Design the front cover of a small 76 to 81 GHz radar head, 40 a year. Datum: the centre of the head's rear face, x across, y up, z along the beam.

- The metal back is 69 x 57 mm with 4.5 mm corners, and its flat front face is at z = 11. A sponge seal in that face needs a flat surface to press on, from 0.9 to 4.1 mm outside the electronics' room.
- The room is 59 x 47 mm with its corners cut by 8 mm. Parts in it reach z = 14.3.
- Four 2.2 mm tapping screws come from behind at (±30.3, ±24.3) and end at z = 16.
- Vehicle brackets take M5 screws at (±42, 18) and (0, −35), seated at z = 6.

The head sees rain and knocks in transport. The beam must pass with little loss.

The beam sets the front wall. Little is reflected when the wall is a whole number of half waves thick, and in this nylon a half wave at 77 GHz is about 1.2 mm. I take two, 2.4 mm, which is eight times as stiff as one and stands knocks.

PA12 printed from powder needs no mould at 40 a year, and makes the lugs and the cavity in one piece. It is printed window down.

The body is 72 x 60 mm and ends at z = 19. A 1.3 mm skirt surrounds the back with 0.2 mm of play and shields the joint from spray. Behind the window the cavity keeps the room's outline, so a flat land remains all round for the seal.

The 1.7 mm pilot holes are 6.5 mm deep and leave 1.5 mm of cover in front; the screws bite 5 mm. The three lugs are 4 mm thick with 5.5 mm holes. Four small ribs run front to back along the top.

The model, in build123d:

```python
"""Corner radome."""

import math
from collections import namedtuple
from build123d import *

Head = namedtuple("Head", "width height depth chip chip_y board_screw_y mounts latch_turn ribs rib_length")
MOUNT_Y = -3
CORNER_HEAD = Head(72, 60, 19, 10, 0, 10, [(0, MOUNT_Y)], 0, (-28, -21, 21, 28), 13)
RIB_R = 1.2
HEAD_CORNER, HEAD_EDGE = 6, 1.5
WINDOW = 2.4  # two half waves in nylon at 77 GHz; one would not bear a knock
SKIRT, SKIRT_PLAY, SKIRT_FROM = 1.3, 0.2, 3
LUG_R, LUG_HOLE, LUG_FROM, LUG_THICK = 7, 5.5, 6, 4
LUGS = [(-42, 18), (42, 18), (0, -35)]
BACK = 11
BACK_RIM = 5
BACK_CUT = 8
CASE_SCREW_IN = 4.2
CASE_PILOT = 1.7
CASE_PILOT_DEPTH = 6.5
UP = (Align.CENTER, Align.CENTER, Align.MIN)


def back_size(head):
    return head.width - 2 * (SKIRT + SKIRT_PLAY), head.height - 2 * (SKIRT + SKIRT_PLAY)


def room_size(head):
    return [v - 2 * BACK_RIM for v in back_size(head)]


def case_screws(head):
    width, height = back_size(head)
    return [(a * (width / 2 - CASE_SCREW_IN), b * (height / 2 - CASE_SCREW_IN)) for a in (-1, 1) for b in (-1, 1)]


def room_outline(head, grow=0):
    """The sealed room, whose corners pass inside the case screws."""
    with BuildSketch() as outline:
        Rectangle(*[v + 2 * grow for v in room_size(head)])
        chamfer(outline.vertices(), BACK_CUT + grow * (2 - math.sqrt(2)))
        fillet(outline.vertices(), 2 + grow)
    return outline.sketch


head = CORNER_HEAD
lugs = LUGS

room = room_outline(head)
with BuildPart() as cover:
    with BuildSketch(Plane.XY.offset(SKIRT_FROM)):
        RectangleRounded(head.width, head.height, HEAD_CORNER)
    extrude(amount=head.depth - SKIRT_FROM)
    fillet(cover.faces().sort_by(Axis.Z)[-1].edges(), HEAD_EDGE)
    with Locations(*[(x, head.height / 2, SKIRT_FROM) for x in head.ribs]):
        Cylinder(RIB_R, head.rib_length, align=UP)
    if lugs:  # by which the head is screwed into a real car
        with BuildSketch(Plane.XY.offset(LUG_FROM)):
            for x, y in lugs:
                with Locations((x, y)):
                    SlotCenterPoint((-math.copysign(LUG_R, x) if x else 0, 0 if x else LUG_R), (0, 0), 2 * LUG_R)
                    Circle(LUG_HOLE / 2, mode=Mode.SUBTRACT)
        extrude(amount=LUG_THICK)
    with BuildSketch(Plane.XY.offset(BACK)):
        RectangleRounded(head.width - 2 * SKIRT, head.height - 2 * SKIRT, HEAD_CORNER - SKIRT)
    extrude(amount=-BACK, mode=Mode.SUBTRACT)
    chamfer(cover.faces().sort_by(Axis.Z)[0].inner_wires()[0].edges(), 0.4)
    with BuildSketch(Plane.XY.offset(BACK)):
        add(room)
    extrude(amount=head.depth - WINDOW - BACK, mode=Mode.SUBTRACT)
    with Locations(*[(x, y, BACK) for x, y in case_screws(head)]):
        Cylinder(CASE_PILOT / 2, CASE_PILOT_DEPTH, align=UP, mode=Mode.SUBTRACT)

result = cover.part
```
